A field robot needs a work surface over its control box. Heights are above the ground, x from the centre line, y to the rear.

- Carries a teach pendant (350 x 205) and a radio handset (170 x 170) side by side, 2.3 kg in all. People lean on it with 200 N.
- Straddles a box 390 wide and 350 deep, y 30 to 380. An aerial on it reaches 718.
- The box's front and rear must stay open, for air and for a stop button.
- Fixing: four blocks on the deck, outer faces at x = ±296, y = 110 and 350, each with M5 threads at heights 381 and 399.
- Track cleats run underneath, up to 334, between x = 200 and 350.
- Surface between 730 and 800 high; no sharp edges.
- 20 a year.

Open at both ends and closed on top and sides: that is one sheet with two bends. A frame of tubes with a top would need welding and more parts. I use 5052-H32, which bends well and doesn't rust, 4 mm thick, with an inside radius of 12, three times its thickness.

The top is 600 wide, 335 deep and 755 high. Its underside at 751 clears the aerial by 33. With 200 N in the middle of the 592 span, taken as simply supported, the bending is 29.6 N m. That gives 33 MPa and a sag of about 7 mm. The walls reduce it, so I accept that and add no ribs.

The walls fit over the blocks, with eight 5.5 holes for M5 screws from outside. They end at 357, which leaves 23 mm over the moving cleats. The blank is laser-cut with its holes, and the edges of its outline are broken by 0.25 before it is painted.

The part in build123d (millimetres):

```python
"""Table."""

from dataclasses import dataclass
from build123d import *

PITCH = {2.5: 0.45, 3: 0.5, 4: 0.7, 5: 0.8, 6: 1, 8: 1.25, 10: 1.5, 16: 1.5}
CLEAR = {2.5: 2.9, 3: 3.4, 4: 4.5, 5: 5.5, 6: 6.6, 8: 9, 10: 11}
EDGE_BREAK = 0.25  # on cut edges that a hand meets
DECK_TOP = 365
DECK_T = 8
TABLE_W, TABLE_FRONT, TABLE_REAR, TABLE_TOP, TABLE_T, TABLE_R = 600, 55, 390, 755, 4, 12
TABLE_LOW = DECK_TOP - DECK_T  # the walls end level with the deck's underside, 23 over the tracks' cleats
TABLE_FOOT_Y = (110, 350)
DOWN = (Align.CENTER, Align.CENTER, Align.MAX)
CUT = Mode.SUBTRACT


def folded(points, t, radius):
    """The section of a bent sheet: points run along one face, and the sheet lies on their left."""
    points = [Vector(p) for p in points]
    ways = [(b - a).normalized() for a, b in zip(points, points[1:])]
    left = [Vector(-w.Y, w.X) for w in ways]
    other = [p + (m + n) * (t / (1 + m.dot(n))) for p, m, n in zip(points, left[:1] + left, left + left[-1:])]
    with BuildSketch(mode=Mode.PRIVATE) as section:
        with BuildLine():
            Polyline(*points, *reversed(other), close=True)
        make_face()
        for p, q, a, b in zip(points[1:], other[1:], ways, ways[1:]):
            inside, outside = (q, p) if a.cross(b).Z > 0 else (p, q)
            fillet(section.vertices().sort_by_distance(inside)[0], radius)
            fillet(section.vertices().sort_by_distance(outside)[0], radius + t)
    return section.sketch_local


@dataclass
class Holes:
    """Holes that start in a face and run against its normal. kind: drill, tap or ream. head: counterbore (diameter, depth)."""

    name: str
    face: Plane
    at: list
    d: float
    depth: float
    kind: str = "drill"
    blind: bool = False
    head: tuple = None
    sink: float = 0
    fine: float = 0

    @property
    def pitch(self):
        return self.fine or PITCH[self.d] if self.kind == "tap" else 0

    @property
    def core(self):
        """The drill that goes before a tap or reamer."""
        return {"tap": round(self.d - self.pitch, 2), "ream": round(self.d - 0.2, 1)}.get(self.kind, self.d)

    @property
    def drilled(self):
        """How deep the drill's full diameter goes in a blind hole."""
        return self.depth + {"tap": 2 * self.pitch, "ream": 1}.get(self.kind, 0)


def drill(*patterns):
    """Cuts patterns of holes in the piece that is being built."""
    for h in patterns:
        with Locations(h.face), Locations(*h.at):
            Cylinder(h.d / 2, h.depth, align=DOWN, mode=CUT)
            if h.blind and h.kind != "drill":
                Cylinder(h.core / 2, h.drilled, align=DOWN, mode=CUT)
            if h.head:
                Cylinder(h.head[0] / 2, h.head[1], align=DOWN, mode=CUT)
            if h.sink:
                Cone(h.d / 2, h.sink / 2, (h.sink - h.d) / 2, align=DOWN, mode=CUT)


TABLE_SCREW_Z = (16, 34)


def cut_edges(bridge):
    """The edges round a bent sheet that stands on its two walls and is open along y."""
    return (bridge.faces().filter_by(Axis.Y) + bridge.faces().group_by(Axis.Z)[0]).edges()


broken = True

x = TABLE_W / 2
with BuildPart() as table:
    line = [(x, TABLE_LOW), (x, TABLE_TOP), (-x, TABLE_TOP), (-x, TABLE_LOW)]
    extrude(Plane.XZ.offset(-TABLE_FRONT) * folded(line, TABLE_T, TABLE_R), TABLE_REAR - TABLE_FRONT, (0, 1, 0))
    if broken:
        chamfer(cut_edges(table), EDGE_BREAK)
    drill(Holes("screws", Plane.YZ.offset(x), [(y, DECK_TOP + z) for y in TABLE_FOOT_Y for z in TABLE_SCREW_Z], CLEAR[5], TABLE_W))

result = table.part
```
